A robot arm's base drive hangs inside its pedestal from this part, which also closes the pedestal's top. Taking the top face of the pedestal's spacer ring as zero, the ring has a bore of 145 mm and an outside of 185 mm, eight M5 screws pass down through this part and the ring on a 155 mm circle, the drive's 113.96 mm housing rises through the middle, and the housing's 140 mm flange, with eight 5.5 mm holes on a 128 mm circle, bears upward at 12 mm below zero. A turning skirt of 122 mm diameter ends 6.5 mm above zero, the load is 250 N m of overturning with 157 N m of twist, or 280 N m of twist in a crash, and the yearly need is two.

Two screw circles at different heights decide the shape: a thin disc on the ring, with a thick spigot that reaches down to the drive's flange.

The disc is 176 mm across and 5 mm thick, which leaves 1.5 mm under the turning skirt. The spigot is 144.9 mm across and 12 mm deep. It centres in the ring, and the 114 mm bore centres the housing. I turn spigot, bore and seat in one chucking so that they share an axis. The material is anodised 6061.

The outer screws are countersunk, so the top stays flat. The inner eight holes are M5 threads from below, 10 mm deep, or two diameters, and blind in the 17 mm of metal there. Overturning pulls the worst of them with 4 × 250/(8 × 0.128) = 980 N, or 69 MPa in the screw.

The part in CadQuery (millimetres):

```python
"""Top disc."""

import math
import cadquery as cq

EDGE = 0.5
PITCH = {2.5: 0.45, 3: 0.5, 4: 0.7, 5: 0.8, 6: 1}
CORE = {2.5: 2.05, 3: 2.5, 4: 3.3, 5: 4.2, 6: 5}
CLEAR = {2.5: 2.9, 3: 3.4, 4: 4.5, 5: 5.5, 6: 6.6, 8: 9}
SUNK_HEAD = 2.24  # ISO 10642, times the thread
POINT = 140  # carbide drills
TUBE_D = 165
TUBE_BORE = 145
TUBE_SCREWS, TUBE_PHASE = 8, 22.5
DISC_D, DISC_T, DISC_SPIGOT, DISC_SPIGOT_D = 176, 5, 12, TUBE_BORE - 0.1
HANG_PCD = 128
HANG_SCREWS = 8
HOUSING_D = 114


def tapped_hole(size, depth):
    """The room that one blind tapped hole takes, from z = 0 upward."""
    drill_r = CORE[size] / 2
    drill_depth = depth + 2 * PITCH[size]
    cone = drill_r / math.tan(math.radians(POINT / 2))
    return (
        cq.Workplane("XZ")
        .polyline([(0, 0), (size / 2, 0), (size / 2, depth), (drill_r, depth),
                   (drill_r, drill_depth), (0, drill_depth + cone)])
        .close()
        .revolve(360, (0, 0), (0, 1))
        .val()
    )


disc = (
    cq.Workplane("XY")
    .circle(DISC_D / 2).extrude(DISC_T)
    .edges("%CIRCLE").chamfer(EDGE)
    .faces("<Z").workplane().circle(DISC_SPIGOT_D / 2).extrude(DISC_SPIGOT)
    .faces("<Z").edges().chamfer(EDGE)
    .faces("<Z").workplane().hole(HOUSING_D)
    .edges("%CIRCLE").edges(cq.selectors.RadiusNthSelector(0)).chamfer(EDGE)
)

# tube screws
disc = (
    disc.faces(">Z").workplane()
    .polarArray((TUBE_D + TUBE_BORE) / 4, TUBE_PHASE, 360, TUBE_SCREWS)
    .cskHole(CLEAR[5], SUNK_HEAD * 5, 90)
)

# housing screws
tap = tapped_hole(5, 10)
housing_screws = (
    cq.Workplane("XY", origin=(0, 0, -DISC_SPIGOT))
    .polarArray(HANG_PCD / 2, 0, 360, HANG_SCREWS)
    .eachpoint(lambda loc: tap.moved(loc), True)
)

result = disc.cut(housing_screws)
```
